- Carries a furnace's lift table. A carriage raises it through a cross pin; if a finger is trapped, it gives way by 27 mm against a spring inside.
- Datum: the pin's axis, ram fully raised on it; heights up.
- Pin: Ø4, front to back. Carriage passage: Ø25.2.
- Guide bush: 25 H7. When shut, its lower edge is at 27 and the ram has given way by 2; no slot may enter it.
- Table head: Ø20.06 spigot, 10 long, pressed in; its flange lies at 218.
- Spring Ø18, 72 to 101 N, on a Ø18.5 piston.
- Striker: Ø6 sleeve on an M3 screw, pointing forward at −8.5, seated 12 from the axis.
- With the lift down, a plate lies at −14.
- A finger caught under the sinking table presses with 114 N, 77.5 off the axis.
- Dusty; estimated at 175 °C.
- 400 a year.

Spring and bush set the section. A Ø19 bore guides the spring and clears the piston; the outside runs in a 25 mm bush. The ram is turned from drawn 304 tube, then milled and ground centreless. Stainless needs no coating that the bush could wear off.

It is ground to Ø24.88. Heated by 155 K it grows 24.88 × 17e-6 × 155 = 0.07 mm, so 0.05 mm of play is left in a cold bush.

Two slots, 4.4 x 31, give the Ø4 pin its 27 mm. They end 29 mm above the pin, and at 27 with the furnace shut, just where the bush begins. The foot is 12.5 mm below the pin, 1.5 clear of the plate, which makes the tube 230.5 long.

Near the foot, a flat 8 mm high seats the striker's sleeve and leaves 2.5 mm of wall for its thread. The head's seat is Ø20, 10.5 deep.

A finger bends the ram by 114 × 77.5 = 8,800 N mm: across the slots, 8,800 / 750 mm³ = 12 MPa.

The part in build123d (millimetres):

```python
"""Ram. A tube; z = 0 is its foot. The slots of the cross pin stay below the guide bush over the whole stroke."""

from build123d import *

FORE = (0, -1, 0)
ON_BASE = (Align.CENTER, Align.CENTER, Align.MIN)
IN_FRONT = (Align.CENTER, Align.MAX, Align.CENTER)
LEAD_IN = 0.5
PLATE_T = 5
PLATE_TOP = 276
PLATE_Z = PLATE_TOP - PLATE_T
PISTON_TRAVEL = 27
RAM_D, RAM_BORE, RAM_Z, RAM_FLAT, RAM_FLAT_W = 25, 19, 35.5, 0.5, 8
RAM_GROUND_D = RAM_D - 0.12  # at 175 C it has grown by 0.07, and still has 0.05 of play in a cold bush of 25 H7
RAM_SEAT_D = 20
RAM_SEAT = 10
RAM_FLANGE_T = 5
RAM_TOP = PLATE_Z - RAM_FLANGE_T
RAM_L = RAM_TOP - RAM_Z
CROSS_PIN_D = 4
CROSS_PIN_Z = 48
PIN_SLOT_W, PIN_SLOT_L, PIN_SLOT_Z = CROSS_PIN_D + 0.4, CROSS_PIN_D + PISTON_TRAVEL, CROSS_PIN_Z + PISTON_TRAVEL / 2
STRIKER_Y, STRIKER_Z = RAM_FLAT - RAM_D / 2, RAM_Z + RAM_FLAT_W / 2


def facing(places, way):
    """A location at each place, with its z along way."""
    return [Plane(origin=place, z_dir=way).location for place in places]


def holes(places, along, d, depth):
    with Locations(*facing(places, along)):
        Cylinder(d / 2, depth, align=ON_BASE, mode=Mode.SUBTRACT)


def disc(d, z0, z1, mode=Mode.ADD):
    with Locations((0, 0, z0)):
        Cylinder(d / 2, z1 - z0, align=ON_BASE, mode=mode)


def bore(d, z0, z1):
    disc(d, z0, z1, Mode.SUBTRACT)


def rims(builder, d, *heights):
    """The round edges of diameter d at these heights."""
    return [e for e in builder.edges().filter_by(GeomType.CIRCLE)
            if abs(e.radius - d / 2) < 0.001 and any(abs(e.arc_center.Z - z) < 0.001 for z in heights)]


with BuildPart() as ram:
    disc(RAM_GROUND_D, 0, RAM_L)
    bore(RAM_BORE, 0, RAM_L)
    bore(RAM_SEAT_D, RAM_L - RAM_SEAT - LEAD_IN, RAM_L)
    chamfer(rims(ram, RAM_GROUND_D, 0, RAM_L) + rims(ram, RAM_SEAT_D, RAM_L), LEAD_IN)
    with Locations((0, STRIKER_Y, STRIKER_Z - RAM_Z)):
        Box(RAM_D, RAM_D, RAM_FLAT_W, align=IN_FRONT, mode=Mode.SUBTRACT)
    holes([(0, 0, STRIKER_Z - RAM_Z)], FORE, 3, RAM_D)
    with BuildSketch(Plane.XZ):
        with Locations((0, PIN_SLOT_Z - RAM_Z)):
            SlotOverall(PIN_SLOT_L, PIN_SLOT_W, rotation=90)
    extrude(amount=RAM_D, both=True, mode=Mode.SUBTRACT)

result = ram.part
```
